When power fails, a finger must be able to shift a solenoid valve through this pin, which pushes the magnetic armature 3 mm. It slides in a stainless plug with a 4 mm bore, 9 mm long, whose first 0.9 mm from the inner face is a lead-in widening to 4.6 mm. At rest the armature sits 2 mm inside that inner face and leans on the pin with 24 N; a rubber button waits 22.2 mm outside it. Oil at 160 bar fills the inner side and must not escape or eject the pin. A return spring, 5.8 mm outside and 4.8 mm inside, stands on the plug's outer face and needs 10.7 mm of length at rest. Yearly need: 20,000.

Oil pushes the pin outward with 16 MPa × 12.6 mm² = 201 N. A 6.5 mm head on the inside holds it: with the armature's 24 N, about 225 N on 16.6 mm² is 14 MPa. The head is 2 mm thick and so sets the armature's rest position.

The same oil pushes against the finger. At 160 bar the full stroke takes 201 N plus the armature's load, which has risen to 31 N by then: 232 N, where a finger gives about 50 N. So the pin cannot be shifted by hand at full pressure, and a thinner one is no cure: even at 1.5 mm across it would take 28 + 31 = 59 N. The inner side fills from the valve's tank line, so the valve's instructions say: "Relieve the tank line to 5 bar or less before pressing the override." The full stroke then takes 6 + 31 = 37 N and leaves 13 N of the finger's 50 N for the return spring, the seal's friction and the rubber button, which take a few newtons each.

Free-cutting brass C360 turns quickly, slides on stainless without galling and does not stick to the magnetic armature.

The shank is 3.95 mm across and 22 mm long, ending 0.2 mm short of the button. A groove 2.3 mm in diameter and 1.3 mm wide holds a 2.2 × 1 mm O-ring squeezed 15%. It starts 5 mm from the head, so after the 3 mm stroke it is still beyond the lead-in.

A second groove, 3.2 mm in diameter at 19.5 mm, takes a DIN 6799 clip. The clip retains the spring and leaves it the 10.7 mm.

The model, in CadQuery:

```python
"""Override pin."""

import cadquery as cq

EDGE = 0.3  # chamfer on turned ends
PLUG_HOLE = 4  # a finger can shift the pin against up to 5 bar
OVERRIDE_D, OVERRIDE_L, OVERRIDE_HEAD_D, OVERRIDE_HEAD_T = PLUG_HOLE - 0.05, 22, 6.5, 2
SEAL_GROOVE_D = 2.3
SEAL_GROOVE_W = 1.3
SEAL_GROOVE_Z = 5
CLIP_GROOVE_D = 3.2
CLIP_GROOVE_W = 0.8
CLIP_Z = 19.5


def sleeve(outer, inner, length):
    return cq.Workplane("XY").circle(outer / 2).circle(inner / 2).extrude(length)


pin = (
    cq.Workplane("XY")
    .circle(OVERRIDE_HEAD_D / 2)
    .extrude(-OVERRIDE_HEAD_T)
    .union(cq.Workplane("XY").circle(OVERRIDE_D / 2).extrude(OVERRIDE_L))
    .faces(">Z")
    .edges()
    .chamfer(EDGE)
)
for d, width, z in ((SEAL_GROOVE_D, SEAL_GROOVE_W, SEAL_GROOVE_Z), (CLIP_GROOVE_D, CLIP_GROOVE_W, CLIP_Z)):
    pin = pin.cut(sleeve(PLUG_HOLE, d, width).translate((0, 0, z)))

result = pin
```
